Below a granule spreader's gear case hangs the motor that turns its disc, and one piece has to carry the motor and close the case. Positions are from the motor's axis. The case's open mouth faces down and is 75 x 36 mm with 12 mm corners, centred at x = 2.5 mm; it takes 2.9 mm tapping screws at x = -30 and 35. The motor's top face has M3 threads at y = ±12.5 and a 4 mm shaft that passes up into the gears. A 3 mm gear pin stands at x = 18, and its foot sticks 1 mm out of the mouth; it needs steadying there. Torque peaks at 0.9 N m, among fertiliser dust and rinse water. One a drone makes 1,000 a year.

The job is flat, so the piece is a flat plate, cut by laser from 2 mm 5052 sheet. At 1,000 a year it needs no tool, and this alloy stands fertiliser well; it is also anodised.

The outline follows the case's mouth, so the plate doubles as its lid and keeps granules out of the gears.

Two millimetres is enough metal: 0.9 N m on screws 25 mm apart is 36 N each. It also suits the gear pin, whose foot enters a 3.1 mm hole by half the plate's thickness. The hole steadies the pin, and the motor's face behind it keeps it from dropping out.

The shaft passes through a 7 mm hole. The two motor screws and the two case screws have 3.4 mm holes. The motor is screwed to the plate first and its gear added, and then the whole drive goes up into the case.

The model, in CadQuery:

```python
"""Motor plate."""

import cadquery as cq

M3_CLEAR = 3.4
GEAR_MODULE, SMALL_TEETH, LARGE_TEETH = 0.8, 15, 30  # two stages, 4 to 1
IDLER_X, IDLER_BORE = (SMALL_TEETH + LARGE_TEETH) * GEAR_MODULE / 2, 3.1
GEAR_CASE_Z = (140, 156.4)
GEAR_CASE_SCREWS = (-30, 35)
DISC_MOTOR_Z = (114, 138)
DISC_MOTOR_HOLES = 12.5

plate = (
    cq.Workplane("XY")
    .moveTo(sum(GEAR_CASE_SCREWS) / 2, 0)
    .rect(75, 36)
    .extrude(GEAR_CASE_Z[0] - DISC_MOTOR_Z[1])
    .edges("|Z")
    .fillet(12)
    .faces(">Z")
    .workplane(origin=(0, 0, 0))
    .pushPoints([(0, 0)])
    .hole(2 * 3.5)
    .pushPoints([(x, 0) for x in GEAR_CASE_SCREWS] + [(0, -DISC_MOTOR_HOLES), (0, DISC_MOTOR_HOLES)])
    .hole(M3_CLEAR)
    .pushPoints([(IDLER_X, 0)])
    .hole(IDLER_BORE)
)

result = plate
```
